- Holds the feet of the two tubes on which a drone's upper fin stands.
- Datum: midway between the tubes, on the centreline.
- Tubes: 8 mm across, upright, 39 mm ahead of and behind the datum.
- Two upright plywood webs, 3 mm thick, have inner faces 38 mm to each side. They may be slotted.
- A bulkhead stands 60 mm behind the datum.
- The fuselage's back, 94 mm above, also guides the tubes. The fin's side load is 25 N, acting 80 mm above that back.
- It sits near the tail, so mass counts.
- 60 a year are needed.

The tubes pivot at the fuselage's back, so the deck takes 25 × 80 / 94 = 21 N sideways. That is little, and 3 mm birch plywood, laser-cut, is enough.

The plate is 104 mm long and fills the 76 mm between the webs. A 60 mm long tab at each side goes through its web, and holds the plate in height and lengthwise. The sideways load passes by contact as well as by glue, as the plate's edge, 22 mm long at either end of the tab, presses on the web's inner face. The rear end stops 8 mm short of the bulkhead.

Each tube is bonded in an 8.2 mm hole, with about 9 mm of plywood left beyond it. An opening of 46 × 50 mm with 10 mm corners takes out the middle, which carries little. It leaves 12 mm between its edge and each tube's hole.

The part in build123d (millimetres):

```python
"""Fin deck."""

from build123d import *

SPIGOT_XS = (-1486, -1564)
SPIGOT_D = 8
PLY = 3
REAR_WEB_Y = 38
TUBE_PLAY = 0.2


def cut_out(x, y, length, width, radius=0.0, angle=0.0):
    with BuildSketch() as cut:
        with Locations((x, y)):
            RectangleRounded(length, width, radius, rotation=angle) if radius else Rectangle(length, width, rotation=angle)
    return cut.sketch


def round_hole(x, y, diameter):
    return Face(Wire.make_circle(diameter / 2, Plane((x, y, 0))))


def cross_plate(length, web_y, tab, thick, cuts):
    """A plate between two webs, with a tab through each."""
    with BuildPart() as plate:
        with BuildSketch():
            Rectangle(length, 2 * web_y)
            Rectangle(tab, 2 * (web_y + PLY))
            for cut in cuts:
                add(cut, mode=Mode.SUBTRACT)
        extrude(amount=thick)
    return plate.part


middle = sum(SPIGOT_XS) / 2

result = cross_plate(104, REAR_WEB_Y, 60, PLY, [cut_out(0, 0, 46, 50, 10), *(round_hole(x - middle, 0, SPIGOT_D + TUBE_PLAY) for x in SPIGOT_XS)])
```
